The control box of a welding turntable needs its inner structure; a separate cover will close the top and the outboard side. Datum is the front, bottom, inboard corner.

The inboard wall is screwed to three M6 standoffs: 85 and 230 mm back at 216 mm height, and 160 mm back at 52 mm. The table's edge turns 4 mm inboard of that wall's plane, so only low screw heads may stand out there. Outboard there are 200 mm to use.

Inside go a power supply of 220 × 62 × 31 mm, a circuit board of 170 × 76 mm on 8 mm posts, and a 50 mm brake resistor. In front: six devices with 12 mm bushes, the largest 20 × 30 mm behind the panel, one 9 mm potentiometer, and a 48 mm timer, 92 mm deep. At the back: three 16 mm sockets and a 28 × 34 mm mains inlet.

Mains is inside, so provide an earth point. 300 a year.

Everything must be reachable for wiring, so I leave the top and the outboard side open. Inboard wall, floor, front and back are one sheet of 1.52 mm DC01, laser-cut with all its openings and folded. No seam needs welding, and at 300 a year no tool is needed.

Three columns of controls at 34 mm pitch leave 14 mm between the switches' bodies and set the width at 124.5 mm. The timer sits lowest on the front panel. With two rows of controls and the knob above it, the height comes to 247.5 mm. The depth of 290 mm takes the supply and the board along the inboard wall.

Lips 16 mm wide, on the outboard edges of front and back and on top of the inboard wall, stiffen these panels and carry clinch nuts for the cover's screws. More clinch holes take the board's posts, the resistor and the inlet. An earth stud goes in the floor. The chassis is painted after folding, but the stud's thread and a 15 mm circle round it on the floor's inner face are masked, so that the earth tag sits on bare steel.

The model, in CadQuery:

```python
"""Box chassis."""

import math

import cadquery as cq

SHEET = 1.52
SHEET_R = 1.5
BRUSHED_R = 0.4
CLEAR = {3: 3.4, 4: 4.5, 5: 5.5, 6: 6.6, 8: 9, 10: 11, 12: 13.5}
CLINCH = {3: (4.2, 6.3, 1.5), 5: (6.4, 8.7, 2)}  # shank, body, height
STANDOFFS = [(-55, 447), (90, 447), (20, 283)]
BOX_AT = (-301, -140, 231)
BOX_WIDTH = 124.5
BOX_DEPTH = 290
BOX_HEIGHT = 247.5
BOX_LIP = 16
FOLD = SHEET_R + SHEET
BOX_MIDDLE, PANEL_PITCH = -BOX_WIDTH / 2, 34
LEFT_X, RIGHT_X, TOP_ROW, SECOND_ROW = BOX_MIDDLE - PANEL_PITCH, BOX_MIDDLE + PANEL_PITCH, 215, 167
LAMP_AT, RESET_AT, KNOB_AT, TIMER_AT = (LEFT_X, TOP_ROW), (BOX_MIDDLE, TOP_ROW), (BOX_MIDDLE, 121), (BOX_MIDDLE, 44)
POWER_AT, MODE_AT, LINK_AT, REVERSE_AT = (RIGHT_X, TOP_ROW), (LEFT_X, SECOND_ROW), (BOX_MIDDLE, SECOND_ROW), (RIGHT_X, SECOND_ROW)
PANEL_HOLE, POT_HOLE, TIMER_HOLE = 12.4, 9.4, 45  # the last is the DIN cut-out for a 48 mm timer
SOCKETS = [(x, 30) for x in (RIGHT_X, BOX_MIDDLE, LEFT_X)]  # motor, pedal, welder
INLET_AT = (-80, 105)
SOCKET_HOLE = 16.4
INLET_HOLE = (28, 34)
INLET_SCREWS = 42
TOP_SCREWS = [(-9, BOX_DEPTH / 2 + side * 104) for side in (-1, 1)]
SIDE_SCREWS = [(y, z) for y in (10, BOX_DEPTH - 10) for z in (20, BOX_HEIGHT - 20)]
SUPPLY_AT = (148, 93)
SUPPLY_SCREWS = 150
BOARD_AT = (150, 168)
BOARD_HOLES = (81, 34)
RESISTOR_AT = (-58, 150)
RESISTOR_FEET = (21.4, 39.7)
EARTH_AT = (-95, 215)


def bend_section(plane, radius, thickness, reach):
    """A 90 degree bend and its flange. The sheet comes along x to the origin, lies above y = 0, and turns up until y = reach."""
    outer = radius + thickness
    half = math.sqrt(0.5)
    section = cq.Workplane(plane).threePointArc((outer * half, outer - outer * half), (outer, outer))
    if reach > outer:
        section = section.lineTo(outer, reach).lineTo(radius, reach)
    return (
        section.lineTo(radius, outer)
        .threePointArc((radius * half, outer - radius * half), (0, thickness))
        .close()
    )


def round_cut_edges(part, radius=BRUSHED_R, shortest=14):
    """Rounds the outline and the openings of a piece of sheet or tube, as the brush leaves them; round holes keep their edges."""
    solid = part.val()

    def is_cut(edge):
        return edge.Length() > shortest and all(
            face.geomType() == "PLANE" for face in edge.ancestors(solid, "Face").Faces()
        )

    return part.edges("%LINE").filter(is_cut).fillet(radius)


PANEL_HOLES = [(PANEL_HOLE, [LAMP_AT, RESET_AT, POWER_AT, MODE_AT, LINK_AT, REVERSE_AT]), (POT_HOLE, [KNOB_AT])]
INLET_HOLES = [(INLET_AT[0] + side * INLET_SCREWS / 2, INLET_AT[1]) for side in (-1, 1)]
BACK_HOLES = [(SOCKET_HOLE, SOCKETS), (CLINCH[3][0], INLET_HOLES)]
MOUNT_HOLES = [(y - BOX_AT[1], z - BOX_AT[2]) for y, z in STANDOFFS]
SUPPLY_HOLES = [(SUPPLY_AT[0] + side * SUPPLY_SCREWS / 2, SUPPLY_AT[1]) for side in (-1, 1)]
BOARD_SCREWS = [(a * BOARD_HOLES[0], b * BOARD_HOLES[1]) for a in (-1, 0, 1) for b in (-1, 1)]
BOARD_POSTS = [(BOARD_AT[0] + x, BOARD_AT[1] + y) for x, y in BOARD_SCREWS]
RESISTOR_SCREWS = [(side * RESISTOR_FEET[0] / 2, side * RESISTOR_FEET[1] / 2) for side in (-1, 1)]
RESISTOR_HOLES = [(RESISTOR_AT[0] + x, RESISTOR_AT[1] + y) for x, y in RESISTOR_SCREWS]
SIDE_HOLES = [(CLEAR[6], MOUNT_HOLES), (CLEAR[4], SUPPLY_HOLES), (CLINCH[3][0], BOARD_POSTS)]
BOTTOM_REACH = BOX_WIDTH - 2


def cut_holes(part, plane, origin, holes, window=None):
    for d, places in holes:
        part = part.cut(cq.Workplane(plane, origin=origin).pushPoints(places).circle(d / 2).extrude(SHEET, both=True))
    if window:
        part = part.cut(cq.Workplane(plane, origin=origin).pushPoints([window[0]]).rect(*window[1]).extrude(SHEET, both=True))
    return part


def facing(origin, out, up):
    return cq.Plane(origin=origin, xDir=out, normal=cq.Vector(*out).cross(cq.Vector(*up)))


inward, span, rise = (-1, 0, 0), BOX_DEPTH - 2 * FOLD, BOX_HEIGHT - 2 * FOLD

box = cq.Workplane(origin=(-SHEET, FOLD, FOLD)).box(SHEET, span, rise, centered=False)
for z, way, reach in ((FOLD, -1, BOTTOM_REACH), (BOX_HEIGHT - FOLD, 1, BOX_LIP)):
    box = box.union(bend_section(facing((0, FOLD, z), (0, 0, way), inward), SHEET_R, SHEET, reach).extrude(-way * span))
for y, way in ((0, -1), (BOX_DEPTH, 1)):
    corner = facing((0, y - way * FOLD, FOLD), (0, way, 0), inward)
    lip = facing((FOLD - BOX_WIDTH, y, 0), inward, (0, -way, 0))
    box = (
        box.union(bend_section(corner, SHEET_R, SHEET, FOLD).extrude(way * rise))
        .union(
            cq.Workplane(origin=(BOX_MIDDLE, y - way * SHEET / 2, 0))
            .box(BOX_WIDTH - 2 * FOLD, SHEET, BOX_HEIGHT, centered=(True, True, False))
        )
        .union(bend_section(lip, SHEET_R, SHEET, BOX_LIP).extrude(way * (BOX_HEIGHT - FOLD)))
    )

box = cut_holes(box, "XZ", (0, 0, 0), PANEL_HOLES, (TIMER_AT, (TIMER_HOLE, TIMER_HOLE)))
box = cut_holes(box, "XZ", (0, BOX_DEPTH, 0), BACK_HOLES, (INLET_AT, INLET_HOLE))
box = cut_holes(box, "YZ", (0, 0, 0), SIDE_HOLES)
box = cut_holes(box, "YZ", (-BOX_WIDTH, 0, 0), [(CLINCH[3][0], SIDE_SCREWS)])
box = cut_holes(box, "XY", (0, 0, BOX_HEIGHT), [(CLINCH[3][0], TOP_SCREWS)])
box = cut_holes(box, "XY", (0, 0, 0), [(4, [EARTH_AT]), (CLINCH[3][0], RESISTOR_HOLES)])

result = round_cut_edges(box)
```
